Under the 12 mm deck of a rail cart, each of two welded box girders needs a plate that backs up the deck between its webs. The webs' inner faces are 226 apart, the end plates' inner faces 3564 apart, and all of them are fillet-welded to the deck; diaphragms reach up to the new plate's underside. In the 12 t proof test, a bearer about 100 wide can press 29 kN onto the deck midway between the webs. 120 are needed a year.

Take the 29 kN as acting on a strip 226 wide that spans 226. The bending moment is 29 × 226 / 4 = 1.64 kN m, and the 12 deck alone would reach about 302 MPa, beyond the yield of mild steel.

I add a 20 plate of S235. By stiffness it takes 82 % of the moment, at about 90 MPa, and the deck falls to about 54 MPa.

The plate is 200 × 3538, so it stops 13 short of the webs and end plates. That strip leaves room for its own fillet and the neighbour's side by side. Only the deck bridges the gap, but the moment there is small.

It is a plain laser-cut rectangle, without holes or bevels.

The part in build123d (millimetres):

```python
"""Top flange."""

from build123d import *

DECK_L = 3600
OVERHANG = 8
SKIN_T = 10
INSIDE_Y = DECK_L / 2 - OVERHANG - SKIN_T
WEB_T, OUTER_WEB_X, INNER_WEB_X = 15, 862, 606  # outer face of the outer web, inner face of the inner one
GIRDER_ROOM = OUTER_WEB_X - INNER_WEB_X - 2 * WEB_T
TOP_FLANGE_T, WELD_LAND = 20, 13  # the flange stops short of webs and end plates, to leave room for its fillets and theirs

with BuildPart() as flange:
    Box(GIRDER_ROOM - 2 * WELD_LAND, 2 * (INSIDE_Y - WELD_LAND), TOP_FLANGE_T)

result = flange.part
```
